Our robot's electronics are wired on the bench, then lowered into the cabinet on one carrier: yours. 30 a year. x is from the centreline, y from the frame's datum, in mm.

Four M5 bushes, 10 high: (±127, 212), (±127, 400). The cabinet is 297 wide inside, but its opening at the top is only 277 wide and starts at y 78.5; the front wall ends at y 68.5, the battery tray starts at 419. A pivot's bearing box, 138 wide up to y 71.5 and 128 beyond, and its shaft fill the middle as far as y 206.5.

Units, with M4 screws at these offsets:
- controllers (±104, 140), 62 wide, 0.38 kg: (20, 50), (−20, −50)
- computer (52, 246): (±54, 0)
- contactor (85, 372): (0, ±31)
- fuse (30, 325): (±17, 0)
- buffer battery (86, 309): (±27, 0)
- chopper (31.5, 385): (±22, 0)
- rail (−58, 350): (±45, 0)
- I/O board (−66, 250): clinched M3 standoffs at (±45, ±33)

Allow jolts of 5 g.

To drop straight in past the bearing box and shaft, the plate is a U. Its notch is 144 mm wide and runs back to y 208, so it clears the box by 8 mm a side and the shaft's end by 1.5. The whole plate is 272 mm wide, just enough for the controllers, which leaves 2.5 mm a side in the cabinet's opening, and runs from y 82 to 410, 9 mm short of the battery tray.

I cut it by laser from 5 mm aluminium 5052, which also spreads the controllers' heat. The thickness gives the M4 screws 5 mm of thread, so no nuts are needed underneath, where only 10 mm is free.

The two arms of the U hang 130 mm beyond the front bushes. A controller at 5 g pushes with 19 N, 72 mm out, which bends a 64 mm arm by 5 MPa and 0.05 mm. They need no support of their own. The small holes are drilled after cutting: 16 for the units and four of 4.2 mm for the standoffs.

The part in CadQuery (millimetres):

```python
"""Mounting plate."""

import cadquery as cq

SIDES = (-1, 1)
CLEAR = {3: 3.4, 4: 4.5, 5: 5.5, 6: 6.6, 8: 9, 10: 11}  # clearance holes
DECK_T = 5
DECK_W = 272
DECK_Y = (82, 410)
DECK_NOTCH = (144, 208)
DECK_SCREWS = [(s * 127, y) for s in SIDES for y in (212, 400)]
CONTROLLERS, CONTROLLER_SCREWS = [(s * 104, 140) for s in SIDES], [(s * 20, s * 50) for s in SIDES]
COMPUTER, COMPUTER_SCREWS = (52, 246), [(s * 54, 0) for s in SIDES]
CONTACTOR, CONTACTOR_SCREWS = (85, 372), [(0, s * 31) for s in SIDES]
FUSE, FUSE_SCREWS = (30, 325), [(s * 17, 0) for s in SIDES]
RELEASE_BATTERY, RELEASE_SCREWS = (86, 309), [(s * 27, 0) for s in SIDES]
CHOPPER, CHOPPER_SCREWS = (31.5, 385), [(s * 22, 0) for s in SIDES]
RAIL = (-58, 350)
RAIL_SCREWS = [(s * 45, 0) for s in SIDES]
IO_BOARD = (-66, 250)
IO_SCREWS = [(sx * 45, sy * 33) for sx in SIDES for sy in SIDES]
UNIT_SCREWS = [(x + dx, y + dy) for (x, y), holes in (*((c, CONTROLLER_SCREWS) for c in CONTROLLERS), (COMPUTER, COMPUTER_SCREWS),
                                                      (CONTACTOR, CONTACTOR_SCREWS), (FUSE, FUSE_SCREWS), (RELEASE_BATTERY, RELEASE_SCREWS), (CHOPPER, CHOPPER_SCREWS),
                                                      (RAIL, RAIL_SCREWS)) for dx, dy in holes]


def mirrored(half):
    return [*half, *((-x, y) for x, y in half[::-1])]


half, notch = DECK_W / 2, DECK_NOTCH[0] / 2
plate = (
    cq.Workplane("XY")
    .polyline(mirrored([(notch, DECK_NOTCH[1]), (notch, DECK_Y[0]), (half, DECK_Y[0]), (half, DECK_Y[1])]))
    .close()
    .extrude(DECK_T)
    .edges("|Z")
    .fillet(4)
)
for points, d in ((DECK_SCREWS, CLEAR[5]), (UNIT_SCREWS, 4), ([(IO_BOARD[0] + x, IO_BOARD[1] + y) for x, y in IO_SCREWS], 4.2)):
    plate = plate.faces(">Z").workplane(origin=(0, 0, 0)).pushPoints(points).hole(d)

result = plate
```
